Please design the far half of a price labeller's case. It carries the mechanism, and the near half closes onto it at the middle plane. Centres are (back, up) in mm from the nose's front and the underside.

- Lever pin, 5 mm, ending 16.5 from the middle plane: (118, 54)
- Feed wheel, pawl gear and detent, bores 6.1 mm narrowing to 5.5 at the near side, filling 13.7 each side: (88.1, 19.7); detent's 3.2 mm peg hole: (78.5, 17.1)
- Rollers, bores 5.6 mm in the middle, 5.9 at the ends: (24.3, 4.9), (59.5, 19.8)
- Roll holder, 6 mm bore: (124.5, 129.5); its 64 mm roll: (96.5, 96)
- Door, 3.4 mm bores: (19, 13)
- Base, 3.8 mm bores: (121.5, 4.5)
- Spring's 3 mm anchor pin: (184, 70)
- Platen's tenon, 9.5 x 3.6, rising 11 degrees to the back: (41.1, 6)
- Brake leaf's ear, 6.5 x 0.2: (53.3, 28.1)
- Latch tab, 3 x 9, sliding back 5: (53.5, 9)

A hard squeeze puts at most 200 N on the lever pin, shared by both halves; the spring pulls 72 N. Indoors, 200,000 a year.

With this many bearing points, the cheapest shaft is one that is part of the case. I mould the shell in ABS, pulled straight across the gun, with 2 mm walls and 1 degree of draft outside.

The feed parts' axle grows from the side wall right across the case. It is 6 mm at its root and about 5.4 mm at the far end of its 30 mm, which has a pilot hole so that a screw can tie it to the other half. Rollers and roll holder turn on 5.6 mm bosses, and door and base on short pegs. The axle, the posts and the screw bosses outside the grip are cored with 3 mm holes from outside, to avoid thick sections.

The lever pin is pressed into a blind seat of 4.95 mm, which leaves 1.5 mm of wall behind it. Three posts end in 2.6 mm dowels that line up the halves, and five bosses have 2.15 mm pilots for 2.6 mm screws. A boss in the grip carries the spring's anchor.

The part in CadQuery (millimetres):

```python
"""Far shell."""

import cadquery as cq
from math import acos, atan2, copysign, cos, degrees, hypot, pi, radians, sin, tan


def polar(r, angle, centre=(0, 0)):
    return centre[0] + r * cos(radians(angle)), centre[1] + r * sin(radians(angle))


def turned(point, angle, centre=(0, 0)):
    """A point (x, z) of a piece that leans back by angle and has its origin at centre."""
    return polar(hypot(*point), degrees(atan2(point[1], point[0])) - angle, centre)


def minus(a, b):
    return a[0] - b[0], a[1] - b[1]


wall, slope, fine_slope, play = 2, 1, 0.6, 0.3
label_pitch = 12
paper = 0.15
shell_half, edge_r = 18, 1.2
inside = shell_half - wall
rim_level, tower_rim_level, pad_level = 14.3, 13.6, 13.9
nose_top, ledge_top, tower_top = 82, 73, 135
bay_front, bay_rear, bay_floor, bay_r = 15.5, 50.5, 56, 5
lip_half, lip_top, lip_wall = 23, 68, 1.7
applicator, cross_bar = (24.3, 4.9), (53, 70.6)
roller_d = 12
proud = roller_d / 2 - applicator[1]  # the applicator stands out under the nose; the gun rests on it and on the shells' heels
shell_outline = [(20.5, 0, 4), (129.5, -proud - 0.2, 2), (132.3, 60), (131, tower_top, 9), (83, tower_top, 13), (82.5, ledge_top, 5),
                 (bay_rear, ledge_top, 3), (bay_rear, bay_floor, bay_r), (bay_front, bay_floor, bay_r),
                 (bay_front, nose_top, 3), (0, nose_top, 2.6), (0, 49, 8)]
grip_half, grip_r, grip_end = 12.5, 9.5, 218.5
grip_outline = [(125, 49.7), (grip_end + 0.5, 58.8), (grip_end - 0.5, nose_top), (125, nose_top)]
stripes, stripe_pitch, stripe_top, stripe_drop, groove_w, groove_depth = 8, 4.15, 47.3, 7.5, 1, 0.35
boss_d = 5.6
pad_d = 8.4
pilot_d, pilot_depth, clear_d, lead_in = 2.15, 10.5, 3, 0.5
nose_boss, tower_boss, waist_boss, grip_boss = (10, 77), (124.5, 129.5), (127.3, 77.5), (193, 70.5)
guide_roller, rear_dowel = (59.5, 19.8), (123, 24)
peg_d, base_peg_d, dowel_d = 3.1, 3.6, 2.6
pivot, stroke, pivot_d, pivot_length = (118, 54), 14, 5, 33
handle_half = 8
handle_top, overtravel = [(-1, 10), (103, -40)], 1  # so many degrees after the type has landed, the handle meets its stop in the grip
spring_pin_d = 3
module = 1
sector_teeth = 73
pinion_teeth = 18
mesh_angle = 49
wheel_at = polar(module * (sector_teeth + pinion_teeth) / 2, mesh_angle + 180, pivot)
feed_pins = 8
wheel_r = round(feed_pins * label_pitch / (2 * pi) - paper / 2, 1)
wheel_half = 10.4
wheel_axle_d = 6
detent_turn = 195
detent_reach = 10
spring_od = 9
spring_to = (184, 70)
anchor_length = 20
shell_screws, posts = [nose_boss, applicator, waist_boss, tower_boss], [guide_roller, cross_bar, rear_dowel]
knob_at = (34, 101)
head_lean = 3
type_drop = 73
print_at = turned(minus(turned((0, -type_drop), head_lean, knob_at), pivot), -stroke, pivot)
platen_lean = head_lean - stroke
tenon_from, tenon_to, platen_t, socket_level = -3, 6.5, 3.6, 13
chute_x = 22
chute_r = 10
chute_t = 1.8
chute_face = turned((chute_x, chute_r - paper), platen_lean, print_at)[0] + chute_r
brake_at = (50, 28)
brake_t = 0.2
ear_w = 6.5
ear_lead = 1
ear_lead_length = 1.5
angle_t = 1.5
angle_level = 8
door_at = (19, 13)
tab_r = 5.6
tab_x = 2.7
ledge_x, ledge_z = 12.8, 73.3  # the square corner under the nose's boss that the door's fingers catch
base_at = (121.5, 4.5)
latch_at = (52, 6)
latch_travel = 5
tab_t = 3
tab_from = -1.5
tab_to = 7.5
spring_seat = 70
latch_spring_od = 3.4
roll_at = (96.5, 96)
holder_in = 11.2
roll_hub = minus(roll_at, tower_boss)
flange_r = 22


def side(level=0):
    """The side view, so far toward the viewer."""
    return cq.Workplane("XZ", origin=(0, -level, 0))


def heading(a, b):
    """The unit vector from a to b."""
    x, z = minus(b, a)
    return x / hypot(x, z), z / hypot(x, z)


def outline(corners, level=0):
    """A polygon in the side view; a third number rounds that corner."""
    path = side(level)
    for k, c in enumerate(corners):
        r = c[2] if len(c) > 2 else 0
        start = c[:2]
        if r:
            u, v = heading(c, corners[k - 1]), heading(c, corners[(k + 1) % len(corners)])
            half = acos(u[0] * v[0] + u[1] * v[1]) / 2
            run = r / tan(half)
            reach = (r / sin(half) - r) / (2 * cos(half))
            start = c[0] + run * u[0], c[1] + run * u[1]
            middle = c[0] + reach * (u[0] + v[0]), c[1] + reach * (u[1] + v[1])
            end = c[0] + run * v[0], c[1] + run * v[1]
        path = path.lineTo(*start) if k else path.moveTo(*start)
        if r:
            path = path.threePointArc(middle, end)
    return path.close()


def inset(corners, amount):
    """The same polygon with every side moved in; its round corners keep their centres."""
    following = corners[1:] + corners[:1]
    spin = copysign(1, sum(a[0] * b[1] - b[0] * a[1] for a, b in zip(corners, following)))
    moved = []
    for k, c in enumerate(corners):
        u, v = heading(corners[k - 1], c), heading(c, following[k])
        shift = spin * amount / (1 + u[0] * v[0] + u[1] * v[1])
        r = c[2] if len(c) > 2 else 0
        if r:
            r -= copysign(amount, spin * (u[0] * v[1] - u[1] * v[0]))
        moved.append((c[0] - shift * (u[1] + v[1]), c[1] + shift * (u[0] + v[0]), r))
    return moved


def box(x0, x1, y0, y1):
    return [(x0, y0), (x1, y0), (x1, y1), (x0, y1)]


def discs(d, level, *places):
    return side(level).pushPoints(places).circle(d / 2)


def drafted(corners, level, amount, angle=slope):
    """Extrudes an outline with draft; it narrows away from its level."""
    top = inset(corners, abs(amount) * tan(radians(angle)))
    wires = [outline(corners, level).val(), outline(top, level + amount).val()]
    return cq.Workplane(obj=cq.Solid.makeLoft(wires, True))


def drafted_discs(d, level, amount, *places):
    """Round studs or holes with the fine draft."""
    end_r = d / 2 - abs(amount) * tan(radians(fine_slope))
    way = cq.Vector(0, -copysign(1, amount), 0)
    return cq.Workplane(obj=cq.Compound.makeCompound(
        [cq.Solid.makeCone(d / 2, end_r, abs(amount), cq.Vector(x, -level, z), way) for x, z in places]))


def stripe(line, shift=(0, -groove_w)):
    return [*line, *[(x + shift[0], z + shift[1]) for x, z in line[::-1]]]


def handle_edge(x):
    """The upper edge of the lever's handle, so far behind the pivot."""
    (x0, z0), (x1, z1) = handle_top
    return x, z0 + (z1 - z0) * (x - x0) / (x1 - x0)


def shell_outside():
    """The outer form of a shell, on the viewer's side."""
    grip = drafted(grip_outline, 0, grip_half)
    grip = grip.faces("<Y").edges(">Z").fillet(grip_r)
    grip = grip.faces(">X").edges().filter(lambda e: e.Center().y < -1 and e.Center().z > 60).fillet(1.5)

    # flares out round the head's bay
    outer, inner = (
        [(bay_front - gap, lip_top + 5), (bay_front - gap, bay_floor - gap, bay_r + gap),
         (bay_rear + gap, bay_floor - gap, bay_r + gap), (bay_rear + gap, lip_top + 5)]
        for gap in (0.45 + lip_wall, 0.45))
    lip = drafted(outer + inner[::-1], inside, lip_half - inside)
    lip = lip.cut(
        cq.Workplane("YZ")
        .polyline([(-inside, lip_top + 4), (-lip_half - 1, bay_floor - 2), (-lip_half - 1, 90), (-inside, 90)])
        .close().extrude(60))

    body = drafted(shell_outline, 0, shell_half)
    body = body.faces("<Y").edges().fillet(edge_r)
    body = body.union(grip).union(lip)
    grooves = []
    for k in range(stripes):
        z = stripe_top - k * stripe_pitch
        grooves.append(stripe([(10.5 + 1.7 * k, z), (47.5 + 0.4 * k, z), (64 + 0.6 * k, z - stripe_drop), (124, z - stripe_drop)]))
    grooves += [
        stripe([(9.8, stripe_top), (22.1, 17.3)], (1.1, 0)),
        stripe([(19, 9.2), (24, 15.3), (38, 15.3)], (0.4, -groove_w)),
        [(91, 49), (91.5, 129.5, 8), (120, 129.5), (120, 128.5), (92.5, 128.5, 7), (92, 49)],
        [(58, 53.5), (86, 53.5), (84, 64), (56, 64)],  # sunk panels
        box(99, 118.5, 56.5, 121.5),
    ]
    for corners in grooves:
        body = body.cut(outline(corners, shell_half).extrude(-groove_depth))
    # the latch's window
    window = box(latch_at[0], latch_at[0] + tab_t + latch_travel, latch_at[1] + tab_from - 0.2, latch_at[1] + tab_to + 0.2)
    return body.cut(outline(window, shell_half).extrude(-wall))


def shell_half_common():
    # What both shells share
    outside = shell_outside()

    grip_room = drafted([(120, 48), (grip_end - 1.2, 48), (grip_end - 2.4, nose_top - wall), (120, nose_top - wall)], 0, grip_half - wall)
    grip_room = grip_room.faces("<Y").edges(">Z").fillet(grip_r - wall)

    # ties the grip's lower edge to the side wall
    gusset = drafted([(122, 49.8), (145, 52), (145, 54), (122, 51.8)], inside, handle_half + 1.2 - inside, fine_slope)
    gusset = gusset.intersect(
        cq.Workplane("XY")
        .polyline([(122, -inside - 1), (131, -inside - 1), (131, 1 - grip_half), (145, 1 - grip_half), (134, -handle_half - 1), (130, -handle_half - 1)])
        .close().extrude(60))

    # the handle's stop, tied to the grip's roof, and the seat of the spring's anchor
    (x0, z0), (x1, z1) = (turned(handle_edge(x), -stroke - overtravel, pivot) for x in (37, 46))
    rib_length = spring_od / 2 + 0.5 + wall - grip_half
    grip_ribs = (
        drafted([(x0, z0), (x1, z1), (x1, nose_top), (x1 - 1.4, nose_top), (x1 - 1.4, z1 + wall), (x0 + 1.4, z0 + wall), (x0 + 1.4, nose_top), (x0, nose_top)],
                grip_half - wall, rib_length, fine_slope)
        .union(drafted_discs(spring_pin_d + 3.2, grip_half - wall, rib_length, spring_to))
        .intersect(outside))

    shell = outside.cut(drafted(inset(shell_outline, wall), 0, inside)).cut(grip_room)
    openings = [(rim_level, [(-5, -5), (140, -5), (140, 8.5), (100, 8.5), (cross_bar[0], 60), (cross_bar[0], 90), (10.7, 90), (10.7, 78), (2.6, 78), (2.6, 90), (-5, 90)]),
                (tower_rim_level, [(45, 66), (120, 66), (120, 121), (140, 121), (140, 140), (45, 140)]),
                (inside, [(22, 50), (44, 50), (44, 60), (22, 60)]),  # lets the head's screw down
                (inside, [(-2, 60), (5, 60), (5, 64), (-2, 64)]),  # lets the rocker's axle out
                (12.4, [(125, 32), (140, 32), (140, 49.5), (125, 49.5)])]  # for the lever
    for level, corners in openings:
        shell = shell.cut(drafted(corners, 0, level))
    shell = shell.union(gusset)

    # for the door's thumb tab
    tab_plane = cq.Workplane("XY", origin=(0, 0, nose_top - 3))
    shell = shell.cut(tab_plane.moveTo(tab_x, 0).circle(tab_r + play).extrude(4))
    shell = shell.cut(
        cq.Workplane("XY", origin=(0, 0, nose_top - 3))
        .polyline([(0, 0), (0, -tab_r - 0.6), (tab_x + 0.6, -tab_r - 0.25), (tab_x, 0)])
        .close().extrude(4))

    shell = shell.union(discs(pad_d, inside, *shell_screws, wheel_at).extrude(pad_level - inside))
    shell = shell.union(drafted_discs(boss_d, inside, -inside, *shell_screws, *posts))
    for corners in (
        box(nose_boss[0] - 0.9, nose_boss[0] + 0.6, nose_boss[1], nose_top - 1),
        box(ledge_x - 2, ledge_x + 0.1, ledge_z - 0.1, nose_boss[1]),  # the ledge for the door's catch
        box(spring_seat - 1.2, spring_seat + 1.6, latch_at[1] - 2.8, latch_at[1] + 2.8),
    ):
        shell = shell.union(drafted(corners, inside, -inside, fine_slope))

    # strips the liner off the wheel
    stripper = [polar(wheel_r + 0.6, -38, wheel_at), (112, 9.9), (112, 11.7), polar(wheel_r + 0.6, -30, wheel_at)]
    shell = shell.union(drafted(stripper, inside, 2.5 - inside, fine_slope))

    shell = shell.union(discs(pad_d, grip_half - wall, grip_boss).extrude(pad_level - inside))
    shell = shell.union(drafted_discs(boss_d, grip_half - wall, wall - grip_half, grip_boss))
    shell = shell.union(grip_ribs)
    shell = shell.cut(discs(spring_pin_d + 0.1, anchor_length / 2 + 0.2, spring_to).extrude(-anchor_length / 2))

    # two angles hold the brake leaf's ear
    (x, z), rear, top, t = brake_at, brake_at[0] + ear_w + 0.2, brake_at[1] + brake_t, angle_t
    for corners in (
        [(x - t, top + t), (x - t, z - t), (x + t, z - t), (x + t, z), (x, z), (x, top + t)],
        [(rear + t, z - t), (rear + t, top + t), (rear - t, top + t), (rear - t, top), (rear, top), (rear, z - t)],
    ):
        shell = shell.union(drafted(corners, inside, angle_level - inside, fine_slope))
    # their ends are a funnel, which finds the ear as the case is shut
    funnel = box(x - ear_lead, rear + ear_lead, z - ear_lead, top + ear_lead)
    shell = shell.cut(drafted(funnel, angle_level, ear_lead_length, degrees(atan2(ear_lead, ear_lead_length))))

    # a rib backs the chute
    chute_rib = box(chute_face + chute_t, chute_face + chute_t + 1.3, z - 1, z + 4)
    shell = shell.union(drafted(chute_rib, inside, 9 - inside, fine_slope))

    # the latch spring's pocket
    shell = shell.cut(
        cq.Workplane("YZ", origin=(spring_seat, 0, 0))
        .moveTo(0, latch_at[1]).circle((latch_spring_od + 0.2) / 2).extrude(-2))

    # seats of the pivot, the door and the base; the latch's lower rail
    for d, place in ((pivot_d + 4.5, pivot), (peg_d + 1.2, door_at), (base_peg_d + 1.2, base_at)):
        shell = shell.union(discs(d, inside, place).extrude(rim_level - inside))
    for corners in (
        box(latch_at[0] - 1, spring_seat, 1, latch_at[1] + tab_from - 0.2),
        box(46.5, 47.7, 35, bay_floor - 1),  # guides the lever's arm back past the bay's rim
    ):
        shell = shell.union(outline(corners, inside).extrude(rim_level - inside))
    # the latch's upper rail
    upper_rail = box(latch_at[0] - 1, spring_seat, latch_at[1] + tab_to + 0.2, guide_roller[1] - 2)
    shell = shell.union(outline(upper_rail, inside).extrude(pad_level - inside))

    for d, place in ((peg_d, door_at), (base_peg_d, base_at)):
        shell = shell.union(discs(d, rim_level, place).extrude(-3).faces(">Y").edges().chamfer(lead_in))

    # the platen's socket
    depth = socket_level - inside
    socket = (
        outline([turned(p, platen_lean, print_at) for p in tenon(1.5)], inside).extrude(depth)
        .union(outline(box(37.5, 39, 1, 4), inside).extrude(depth))
        .union(outline(box(44.5, 46, 1, 5), inside).extrude(depth))
        .cut(outline([turned(p, platen_lean, print_at) for p in tenon(0.1)], inside).extrude(depth)))
    return shell.union(socket)


def post_cores():
    # Core the bosses and posts out from the far side
    return drafted_discs(clear_d, -shell_half, inside, *posts, wheel_at).union(
        drafted_discs(clear_d, -shell_half, inside - pilot_depth + 0.5, *shell_screws))


def tenon(gap=0):
    top = -paper
    return [(tenon_from - gap, top + gap), (tenon_to + gap, top + gap), (tenon_to + gap, top - platen_t - gap), (tenon_from - gap, top - platen_t - gap)]


shell = shell_half_common().mirror("XZ")
shell = shell.cut(drafted_discs(pilot_d, 0, -pilot_depth, *shell_screws, grip_boss))
# the axle of detent, feed wheel and pawl gear spans the case
shell = shell.union(drafted_discs(wheel_axle_d, -inside, inside + pad_level, wheel_at))
shell = shell.cut(drafted_discs(pilot_d, pad_level, -pad_level, wheel_at))
# the pivot pin is pressed in
shell = shell.cut(discs(pivot_d - 0.05, -pivot_length / 2, pivot).extrude(3))
# dowels locate the near shell
shell = shell.union(discs(dowel_d, 0, *posts).extrude(3).faces("<Y").edges().chamfer(lead_in))
shell = shell.cut(post_cores())
# holds the detent
shell = shell.union(drafted_discs(peg_d, -inside, inside - wheel_half - play, polar(detent_reach, detent_turn, wheel_at)))
# the shut roll holder rests on this rib
way = degrees(atan2(*roll_hub[::-1])) + 90
rest = [turned(p, -way, polar(flange_r + 3, way, roll_at)) for p in box(-3, 3, -0.75, 0.75)]
shell = shell.union(drafted(rest, -inside, inside - holder_in - 0.7, fine_slope))

result = shell
```
